Three motor leads leave through the side of an aluminium housing that vibrates. Something must keep its edges off their insulation. Needed: 5,000 a year.

Datum: the motor's axis and mounting face (z = 0).
- Opening: round-ended, 10.2 mm wide and 4.2 high, centred at z = 4.25. It goes through a curved skirt between radius 16 and 17.5 mm, and continues as a trough in the floor in to radius 13.5. It is cut in the middle of an air slot, 17.4 mm long and 1.9 high at the same z, which runs on through the skirt on both sides.
- The floor's inner face is at z = 3.3, so the skirt's inside is free above that.
- Leads: three, 1.8 mm outside diameter, side by side, fed through from inside after this piece is in place.
- The piece goes in from outside and must stay in place. Another part takes any pull on the leads.
- A can turns above z = 9.9. The nacelle wall is at radius 22.5.
- Warm air, dust and some oil.

Rubber is the choice because it cushions the leads and squeezes through the opening. Chloroprene stands warmth, weather and a little oil. It is pressed in a two-plate mould with three pins for the holes.

Three closed holes of 1.8 mm, 3 mm apart, use the opening evenly: 1.2 mm of rubber lies between the leads and also between them and the metal on every side. Closed holes keep the leads apart and cannot shed one.

The body fills the opening from 13.5 to 19 mm from the axis, so the leads are carried 1.5 mm clear of the skirt's outer edge. A rim 0.8 mm wide bears on the skirt from outside and stops the piece going in too far. Inside, a lip 0.5 mm high catches behind the skirt along the top, the side that the floor leaves free. It is low enough to strip from the mould and to push through by hand. What goes in by hand can also be pushed out, above all while the leads are fed from inside, so the piece is glued into the opening first.

CAD program (FreeCAD, mm):

```python
"""Grommet. Lines the exit, with a closed hole for each lead, and carries the leads clear of the skirt's edge."""

import FreeCAD as App
import Part
from FreeCAD import Vector

BODY_D = 35
PHASES = 3
BASE_L = 9.3
BASE_BORE, FLOOR = 32, 3.3
SLOT_W = 1.9
SLOT_Z = FLOOR + SLOT_W / 2
EXIT_H = 4.2  # the middle of the air slot is opened for the grommet, since 1.9 leaves no room for rubber round a lead
LEAD_D, LEAD_SPACING = 1.8, 3
GROMMET_X, GROMMET_W = 13.5, 2 * LEAD_SPACING + EXIT_H  # 1.2 mm of rubber all round each lead
GROMMET_RIM, GROMMET_NOSE, GROMMET_LIP = 0.8, 1.5, 0.5  # the rim bears on the skirt from outside, the lip catches behind it


def cylinder(radius, z, height):
    """A cylinder on the motor's axis, with its seam on the side away from the grommet."""
    return Part.makeCylinder(radius, height, Vector(0, 0, z)).rotated(Vector(0, 0, 0), Vector(0, 0, 1), 180)


def exit_outline(wider=0):
    """The leads' exit, on the plane of the grommet's inner end."""
    r = EXIT_H / 2 + wider
    y = (GROMMET_W - EXIT_H) / 2
    low, high = SLOT_Z - r, SLOT_Z + r
    a, b = Vector(GROMMET_X, -y, low), Vector(GROMMET_X, y, low)
    c, d = Vector(GROMMET_X, y, high), Vector(GROMMET_X, -y, high)
    edges = [
        Part.LineSegment(a, b).toShape(),
        Part.Arc(b, Vector(GROMMET_X, y + r, SLOT_Z), c).toShape(),
        Part.LineSegment(c, d).toShape(),
        Part.Arc(d, Vector(GROMMET_X, -y - r, SLOT_Z), a).toShape(),
    ]
    return Part.Face(Part.Wire(edges))


def lead_holes():
    holes = []
    for i in range(PHASES):
        y = (i - (PHASES - 1) / 2) * LEAD_SPACING
        holes.append(Part.makeCylinder(LEAD_D / 2, BODY_D / 4, Vector(GROMMET_X - 1, y, SLOT_Z), Vector(1, 0, 0)))
    return holes


def solid_grommet():
    length = BODY_D / 2 + GROMMET_NOSE - GROMMET_X
    # Rim outside the skirt
    rim = exit_outline(GROMMET_RIM).extrude(Vector(length, 0, 0))
    rim = rim.cut(cylinder(BODY_D / 2, -BASE_L, 2 * BASE_L))
    # Body through the exit
    body = exit_outline().extrude(Vector(length, 0, 0))
    # Lip behind the skirt
    lip_z = SLOT_Z + EXIT_H / 2
    lip = Part.makeBox(length, 2 * LEAD_SPACING, GROMMET_LIP, Vector(GROMMET_X, -LEAD_SPACING, lip_z))
    lip = lip.common(cylinder(BASE_BORE / 2, lip_z - 1, GROMMET_LIP + 2))
    return body.fuse(rim).fuse(lip).removeSplitter()


grommet = solid_grommet()
for hole in lead_holes():
    grommet = grommet.cut(hole)

result = grommet.removeSplitter()
Part.show(result)
```
